The hollow ram of a 196 kN jack carries an extension screw at its top. We need the nut that joins the two, for 3,000 jacks a year.

Datum is the ram's top face. The ram has a seat 44 mm in diameter and 33 mm deep, and below that its bore is 34.9 mm. The screw is M30 x 3.5 and runs out by up to 60 mm, turned by hand. A 49 mm head on the screw comes down on the ram's top face when it is fully in, so nothing may stand above that face.

At the other end of its travel, a 32 mm long cross pin in the screw's tail must catch on the underside of your part. The full 196 kN comes down the screw at any extension. The nut must never turn or lift out of the ram.

With the screw run out, all of the load leaves this nut through its lower face, so that face settles the material. The nut stands on the ring between the ram's 34.9 mm bore and its own chamfered edge of 43.2 mm. That is 508 mm², so 196 kN gives 386 MPa. S355 would yield, and quenched and tempered 42CrMo4 runs at about 0.6 of its yield.

It is turned from thick tube to 33 mm long, which fills the seat and ends flush with the ram, so the screw's head can close down fully. The M30 thread runs right through, for the most engagement the seat allows.

The outside is 44.08 mm, a press fit of 0.08 mm that keeps the nut from turning. Its first 2 mm taper down to 43.2 mm, to start it straight in the press. The underside is left plain, and the 32 mm pin cannot pass the 30 mm thread. A small 31 mm countersink at the top helps the screw in.

The part in build123d (millimetres):

```python
"""Ram sleeve: the nut's underside is at z = 0, and the ram's top face, the datum, at z = 33."""

from build123d import *

TIGHT = 0.08
SLEEVE_SEAT = 44
SLEEVE_H = 33
SCREW_D = 30
SLEEVE_MOUTH = 31
SLEEVE_OUTSIDE = [(SLEEVE_SEAT - 0.8, 0), (SLEEVE_SEAT + TIGHT, 2), (SLEEVE_SEAT + TIGHT, SLEEVE_H)]


def turned(*sections):
    """A body of revolution about z from half sections of (diameter, height)."""
    with BuildPart() as body:
        with BuildSketch(Plane.XZ):
            with BuildLine():
                Polyline([(d / 2, z) for section in sections for d, z in section], close=True)
            make_face()
        revolve(axis=Axis.Z)
    return body.part


result = turned(SLEEVE_OUTSIDE, [(SLEEVE_MOUTH, SLEEVE_H), (SCREW_D, SLEEVE_H - 0.5), (SCREW_D, 0)])
```
